This part carries a 4.8 kg battery in and out of the side of a guided vehicle, 150 vehicles a year, running between two ball-bearing slides whose inner faces are 183.6 mm apart. Measured from the back of the door that closes it, from the middle between the slides and from its own underside, the slides' M4 threads lie 81.5 and 176.5 mm back and 38 mm up, on rails that reach 54 mm up. The battery, 170 × 225 × 72 mm, starts 11.5 mm behind the door and has M5 threads in its base at 34 and 214 mm back, 65 mm to each side; two latch pawls, 7 mm wide and 6 mm thick, slide up and down close behind the door at 35.3 mm left and 32.3 mm right of the middle, and need guiding against the pull on a latched door.

A floor and two sides are all the battery needs, so this is one laser-cut blank of 2 mm S235 with two bends. The steel door can be welded to its front edge, and the rear stays open for the battery's plug.

It is 183.6 mm wide outside, to fill the space between the slides, which leaves 179.6 mm inside for a battery of 170. The sides are 62 mm high, so they back the slide rail over its whole height; the rail ends 254 mm behind the door and stands out 18 mm behind them. It is 236 mm long and carries practically the whole battery. Holes of 4.5 mm take the slide screws, and four of 5.5 mm in the floor take the battery's screws from below.

Two notches in the floor's front edge, 9 mm wide and 6.6 mm deep, guide the pawls. When someone pulls on the latched door, the notch's edge backs each pawl close to where it catches.

The part in FreeCAD (millimetres):

```python
"""Drawer. Its underside lies on z = 0, the middle between the slides on x = 0, and its front edge, at the door's back, on y = -118."""

import FreeCAD as App
import Part
from FreeCAD import Vector

CLEARANCE = {2.5: 2.9, 3: 3.4, 4: 4.5, 5: 5.5, 6: 6.6, 8: 9.0, 10: 11.0}
BODY_W = 560
SKIN_T = 2
SIDE_Y = BODY_W / 2
BULKHEAD_T = 4
MID_X, BAY_X = 100, 313  # the two walls that carry the slides, each at its face toward the vehicle's middle
BAY_L = BAY_X - MID_X - BULKHEAD_T
BAY_MID = BAY_X - BAY_L / 2
HANDLE_X = 207
GRIP_L = 56
GRIP_WALL = 2
SLIDE_Z = 140
SLIDE_T = 12.7
SLIDE_Y = -149
SLIDE_SCREWS = (-95, 95)
DRAWER_W, DRAWER_L, DRAWER_H, DRAWER_Z = BAY_L - 2 * SLIDE_T, 236, 62, 102
BATTERY_Y = -154
BATTERY_SCREWS = [(e * 65, s * 90) for e in (-1, 1) for s in (-1, 1)]
LATCH_T = 6
LATCH_LEG = 7
LATCH_PLAY = 0.3
XY = App.Placement()
YZ = App.Placement(Vector(0, 0, 0), App.Rotation(Vector(1, 1, 1), 120))  # x along y, normal along x


def shifted(spots, x, y):
    return [(x + u, y + v) for u, v in spots]


def holes(part, spots, d, top, depth, plane=XY):
    """Sinks round holes into the part, from the level top of the plane against its normal."""
    drills = [Part.makeCylinder(d / 2, depth, Vector(x, y, top - depth)).transformed(plane.toMatrix()) for x, y in spots]
    return part.cut(drills)


def rounded_block(width, bottom, radius):
    """A block as long as the drawer, from the level bottom to the drawer's top, with its two long lower edges rounded."""
    block = Part.makeBox(width, DRAWER_L, DRAWER_H - bottom, Vector(-width / 2, -DRAWER_L / 2, bottom))
    edges = [
        e for e in block.Edges
        if abs(e.CenterOfMass.z - bottom) < 0.001 and abs(abs(e.CenterOfMass.x) - width / 2) < 0.001
    ]
    return block.makeFillet(radius, edges)


def drawer_side_spots():
    return [(SLIDE_Y + y / 2 - DRAWER_Y, SLIDE_Z - DRAWER_Z) for y in SLIDE_SCREWS]


DRAWER_Y = -SIDE_Y + SKIN_T + DRAWER_L / 2
DRAWER_BATTERY_SCREWS = shifted(BATTERY_SCREWS, 0, BATTERY_Y - DRAWER_Y)
PAWL_XS = [e * (GRIP_L / 2 + GRIP_WALL + LATCH_PLAY + LATCH_LEG / 2) for e in (-1, 1)]
LATCH_ROOM = LATCH_T + 2 * LATCH_PLAY


def pawl_notches():
    """In the front edge of the drawer's floor; they guide the pawls and take their load."""
    width = LATCH_LEG + 2
    return [
        Part.makeBox(width, 2 * LATCH_ROOM, SKIN_T,
                     Vector(HANDLE_X - BAY_MID + x - width / 2, -DRAWER_L / 2 - LATCH_ROOM, 0))
        for x in PAWL_XS
    ]


t = SKIN_T
drawer = rounded_block(DRAWER_W, 0, 2 * t).cut(rounded_block(DRAWER_W - 2 * t, t, t))
drawer = holes(drawer, DRAWER_BATTERY_SCREWS, CLEARANCE[5], t, t)
drawer = drawer.cut(pawl_notches())
drawer = holes(drawer, drawer_side_spots(), CLEARANCE[4], DRAWER_W / 2, DRAWER_W, YZ)

result = drawer.removeSplitter()
Part.show(result)
```
